- Takes 130 A from the end of a coil's foil up to a terminal.
- Datum: the foil's lower edge, z up. The foil is 80 mm high and is welded to the bar. The coil's insulation ends at z = 83 mm.
- At the coil's start the bar lies between the former and the first turn. The former is 35 mm wide with corners of 8.5 mm.
- A terminal's tail, 18 mm wide, is soldered to the bar's outer face from z = 91 mm upwards. The lap should be about 20 mm long.
- The terminal board's underside is at z = 118.5 mm. Coil height varies, so the bar must stop short of it.
- The foil runs at 3.25 A/mm²; the bar should run no hotter.
- 12,000 a year.

The former's flat is 35 − 2 × 8.5 = 18 mm wide, so the bar is 18 mm wide too. A wider one would stand off the round corners and push a ridge into every turn above it.

At 2.5 mm thick it has 45 mm² and runs at 2.9 A/mm², below the foil. It is plain copper flat bar, sawn to length and kept straight, because the terminal does the bending. The bar is tinned for the solder.

The length is 112.5 mm. The bar starts level with the foil's lower edge, so the weld can use the foil's whole height. It ends 6 mm under the board, which leaves room for a tall coil and gives a lap of 21.5 mm.

The part in CadQuery (millimetres):

```python
"""Lead bar. The outer face lies on y = 0."""

import cadquery as cq

BUILD = 12.5
LEG = 2 * BUILD
WINDOW_H = 90
CORE_H = WINDOW_H + 2 * LEG
CORE_LIFT = 1
MID_Z = CORE_LIFT + CORE_H / 2
CORE_TOP = CORE_LIFT + CORE_H
BAR_W = 18
BAR_T = 2.5
BAR_SHORT = 6
SHEET_T = 1.5
END_PLAY = 1  # so that the upper core seats on the spacers and never on the coils
COIL_H = WINDOW_H - 2 * SHEET_T - END_PLAY
COIL_Z = MID_Z - WINDOW_H / 2 + SHEET_T
FOIL_W = 80
MARGIN = (COIL_H - FOIL_W) / 2  # aramid paper 0.08, class F, stands beyond the foil
BRACKET_H = 8
BOARD_Z = CORE_TOP + BRACKET_H
BAR_Z = COIL_Z + MARGIN
BAR_L = BOARD_Z - BAR_SHORT - BAR_Z

bar = cq.Workplane("XY").box(BAR_W, BAR_T, BAR_L, centered=(True, False, False))

result = bar
```
